Along each side of the floor opening through which a dicing saw's chuck drive travels, a wall has to keep deionised water and silicon slurry away from the guides below; two per machine, 400 a year. Measured from the drive's centre line and the floor's top, the opening's edge is at 121 mm, the drive's housing reaches 83 mm, and bellows hang over the wall with their sides from 130 mm outward, their lower edge 37.5 mm up and their inner top 72.5 mm up. Two cross plates 683 mm apart close the ends, the bellows may sink by 3 mm as the machine's base moves on its mounts, and with a clogged strainer the water must rise to 38.5 mm before it spills over to the drain.

The wall must reach well up inside the bellows without touching them. At 65.5 high it stands 28 above their lower edge and 27 above the level at which a clogged strainer overflows, with 7 left under their top, or 4 when the base has sunk by 3.

It is a strip of 304, 1.52 thick, laser-cut, folded and passivated after welding. Its outer face is 127 from the centre line, 3 inside the bellows. The inner face is then 4.5 outside the opening's edge, which leaves floor to weld to.

Over 683 of length a bare edge would be weak and sharp, so the top is folded over by 12. The fold points inward, where the drive's housing is still 32 away; outward there are only 3 to the bellows. The section is the same along its length, so one piece turned round serves the other side.

CAD program (CadQuery, mm):

```python
"""Coaming. Y runs from the drive's centre line, Z from the ground under the machine: the top of the floor that the wall stands on is at 757.52."""

import cadquery as cq

SHEET = 1.52
DECK_Z = 756
CASE_FLOOR = DECK_Z + SHEET
COAMING_HALF = 127
COAMING_TOP = 823
BELLOWS_ENDS = (-374, 309)

length = BELLOWS_ENDS[1] - BELLOWS_ENDS[0]
inner_y = COAMING_HALF - SHEET
inner_z = COAMING_TOP - SHEET

# Sheet, bent at an inner radius of one thickness
result = (
    cq.Workplane("YZ", origin=(-length / 2, 0, 0))
    .polyline(
        [
            (COAMING_HALF, CASE_FLOOR),
            (COAMING_HALF, COAMING_TOP),
            (COAMING_HALF - 12, COAMING_TOP),
            (COAMING_HALF - 12, inner_z),
            (inner_y, inner_z),
            (inner_y, CASE_FLOOR),
        ]
    )
    .close()
    .extrude(length)
    .edges(cq.selectors.NearestToPointSelector((0, inner_y, inner_z)))
    .fillet(SHEET)
    .edges(cq.selectors.NearestToPointSelector((0, COAMING_HALF, COAMING_TOP)))
    .fillet(2 * SHEET)
)
```
